An adjustable end stop for an air piston that carries a magnet. Distances run rearward from the fixed face it touches at full stroke.
- Hand ring round it: M46 × 1 internal thread. It shifts the stop 6.5 mm back, until it meets another fixed face at 10 mm.
- Three 4.98 mm pillars at radius 19 (90°, 210°, 330°) keep it from turning.
- Piston: its front face must be caught at 11.9 mm, where it is free between 13.5 and 19.8 mm diameter. Load 550 N.
- Piston spring: 25.4 outside, 1.5 wire, front end at 1.4 mm.
- A cone slides through: shank 13.94 mm with flats 12.0 apart, which must not turn. Its 19 mm head sits in front, from 2.3 mm on.
- A 3 mm locking pin stands rearward at radius 18, 270°.
- Air in front of the piston must escape.
- 200 a year.

Ordinary steel would draw the field away from the piston's magnet and upset its switch. Stainless 303 does not, and it turns and threads well.

The fixed faces are 10 mm apart and the travel is 6.5 mm, so the flange is 3.5 mm thick. A sleeve, 20.8 mm outside, hangs from it to catch the piston, and fits inside the spring with 0.8 mm all round.

The spring sits in a groove that leaves a 1.4 mm web. When the piston lands with the stop set back, its 550 N reaches the flange through that web and through the 1.1 mm wall between the groove and the recess for the cone's head. The wall is the weaker of the two. It carries about 8.4 N per mm of circumference, and if it takes the whole moment over the 3.55 mm to the groove's outer edge, that is roughly 150 MPa in bending. Annealed 303 yields at about 240 MPa, so the wall holds, with a factor of about 1.6.

Inside, a 4 mm guide with flats 12.1 mm apart holds the cone in line, and a 19.8 mm recess takes its head. Pillar holes are 5.1 mm, so the stop slides freely. The locking pin is pressed in, with 0.02 mm of interference. Two 1.5 mm holes run the length of the sleeve to let the air out.

The part in FreeCAD (millimetres):

```python
"""Stroke stop, which catches the spread piston.

z = 0 at the sleeve's rear end and z runs forward: the fixed face from which the brief measures lies at z = 11.9.
Names that end in _Z are stations along the same axis, from the rear face of the whole device.
"""

import math

import FreeCAD as App
import Part
from FreeCAD import Vector

JAWS = 6
HALF_PITCH = 180 / JAWS
JAW_ANGLES = [2 * HALF_PITCH * k for k in range(JAWS)]
BLADE_ANGLES = [a + HALF_PITCH for a in JAW_ANGLES]
LEAD_IN = 0.3
SPREAD_STROKE = 12.9
EJECT_STROKE = 5
STOP_TRAVEL = 6.5  # how far the ring can shift the stop
GROOVE_W = 2
LAND = 0.8
SEAL_BAND = GROOVE_W + 2 * LAND
SPREAD_MAGNET_T = 1.5
FLOOR_Z = 2.5
EJECT_FOOT_H, EJECT_FRONT_LAND = 3.9, 1.1
EJECT_PISTON_H = EJECT_FOOT_H + LAND + GROOVE_W + EJECT_FRONT_LAND
DIVIDER_Z = FLOOR_Z + EJECT_PISTON_H + EJECT_STROKE
DIVIDER_PLUG_H = LAND + GROOVE_W
DIVIDER_FLANGE_T = 1.3
STEP_Z = DIVIDER_Z + DIVIDER_PLUG_H
CIRCLIP_Z = STEP_Z + DIVIDER_FLANGE_T
SPREAD_PISTON_Z = CIRCLIP_Z + 0.2
SPREAD_NOSE_H = SPREAD_MAGNET_T  # the rear end of the piston, which carries the magnet
SPREAD_PISTON_H = SPREAD_NOSE_H + SEAL_BAND
SPRING_SEAT_W = 3  # the spread spring stands in a ring groove at each end
BODY_L = 37.5
SPIGOT_H = 2
BODY_H = BODY_L + SPIGOT_H
LOCK_ANGLE = 270
LOCK_PIN_D = 3
LOCK_PIN_R = 18
LOCK_PIN_PRESS = 0.02
HEAD_Z = 47
RECESS_H = 2.5
RECESS_Z = HEAD_Z + RECESS_H
PILLAR_R, PILLAR_ANGLES = 19, BLADE_ANGLES[1::2]
PILLAR_D = 5
RING_THREAD = 46
STOP_Z = SPREAD_PISTON_Z + SPREAD_PISTON_H + SPREAD_STROKE
STOP_H = RECESS_Z - STOP_Z
STOP_FLANGE_T = RECESS_Z - BODY_H - STOP_TRAVEL
STOP_SLEEVE_D, STOP_BORE = 20.8, 14.6
STOP_RECESS_D, STOP_RECESS_H = 19.8, RECESS_H  # room for the cone
STOP_SEAT_D, STOP_WEB_T = 25, 1.4  # the spring's ring groove, and the floor under it
GUIDE_D, GUIDE_FLATS, GUIDE_CORNER, GUIDE_L = 14, 12.1, 2.1, 4  # its flats keep the cone from turning
STOP_HOLE_D = PILLAR_D + 0.1  # slides on the pillars
BREATHER_D, BREATHER_R, BREATHER_ANGLES = 1.5, (STOP_SLEEVE_D + STOP_BORE) / 4, (90, 270)  # vent the room in front of the spread piston
UP = Vector(0, 0, 1)


def polar(r, angle, z):
    return Vector(r * math.cos(math.radians(angle)), r * math.sin(math.radians(angle)), z)


def sink(d, depth, top):
    """A flat-bottomed hole down from the point top."""
    return Part.makeCylinder(d / 2, depth, top - UP * depth)


def lead_in(d, top):
    return Part.makeCone(d / 2, d / 2 + LEAD_IN, LEAD_IN, top - UP * LEAD_IN)


def revolved(points):
    """A solid of revolution, from the (diameter, z) points of its half section."""
    corners = [Vector(d / 2, 0, z) for d, z in points]
    section = Part.Face(Part.makePolygon(corners + corners[:1]))
    return section.revolve(Vector(0, 0, 0), UP, 360)


def groove(d0, d1, z, width):
    return revolved([(d0, z), (d1, z), (d1, z + width), (d0, z + width)])


def flatted_outline(d, flats, corner):
    """A round with two flats and round corners: the cone's shank, or its guide."""
    # centre of a corner's arc, and the angle at which it meets the round
    y = flats / 2 - corner
    x = math.sqrt((d / 2 - corner) ** 2 - y ** 2)
    a = math.degrees(math.atan2(y, x))
    half = [
        Part.makeCircle(d / 2, Vector(0, 0, 0), UP, -a, a),
        Part.makeCircle(corner, Vector(x, y, 0), UP, a, 90),
        Part.makeLine(Vector(x, flats / 2, 0), Vector(-x, flats / 2, 0)),
        Part.makeCircle(corner, Vector(-x, y, 0), UP, 90, 180 - a),
    ]
    other_half = [e.rotated(Vector(0, 0, 0), UP, 180) for e in half]
    return Part.Face(Part.Wire(half + other_half))


C = LEAD_IN
GUIDE_TOP = STOP_H - STOP_RECESS_H
STOP_OUTSIDE = [(STOP_SLEEVE_D - 2 * C, 0), (STOP_SLEEVE_D, C), (STOP_SLEEVE_D, STOP_H - STOP_FLANGE_T), (RING_THREAD - 2 * C, STOP_H - STOP_FLANGE_T),
                (RING_THREAD, STOP_H - STOP_FLANGE_T + C), (RING_THREAD, STOP_H - C), (RING_THREAD - 2 * C, STOP_H)]
STOP_INSIDE = [(STOP_BORE + 2 * C, 0), (STOP_BORE, C), (STOP_BORE, GUIDE_TOP - GUIDE_L)]
STOP_RECESS = [(STOP_RECESS_D, STOP_H), (STOP_RECESS_D, GUIDE_TOP)]

stop = revolved(STOP_OUTSIDE + STOP_RECESS + [(0, GUIDE_TOP), (0, GUIDE_TOP - GUIDE_L)] + STOP_INSIDE[::-1])
stop = stop.cut(groove(STOP_SEAT_D - SPRING_SEAT_W, STOP_SEAT_D + SPRING_SEAT_W, 0, STOP_H - STOP_WEB_T))
stop = stop.cut(flatted_outline(GUIDE_D, GUIDE_FLATS, GUIDE_CORNER).extrude(UP * STOP_H))
for angle in PILLAR_ANGLES:
    stop = stop.cut(sink(STOP_HOLE_D, STOP_FLANGE_T, polar(PILLAR_R, angle, STOP_H)))
lock_pin = polar(LOCK_PIN_R, LOCK_ANGLE, STOP_H)
stop = stop.cut(sink(LOCK_PIN_D - LOCK_PIN_PRESS, STOP_FLANGE_T, lock_pin))
stop = stop.cut(lead_in(LOCK_PIN_D - LOCK_PIN_PRESS, lock_pin))
for angle in BREATHER_ANGLES:
    stop = stop.cut(sink(BREATHER_D, STOP_H, polar(BREATHER_R, angle, STOP_H)))

result = stop
Part.show(result)
```
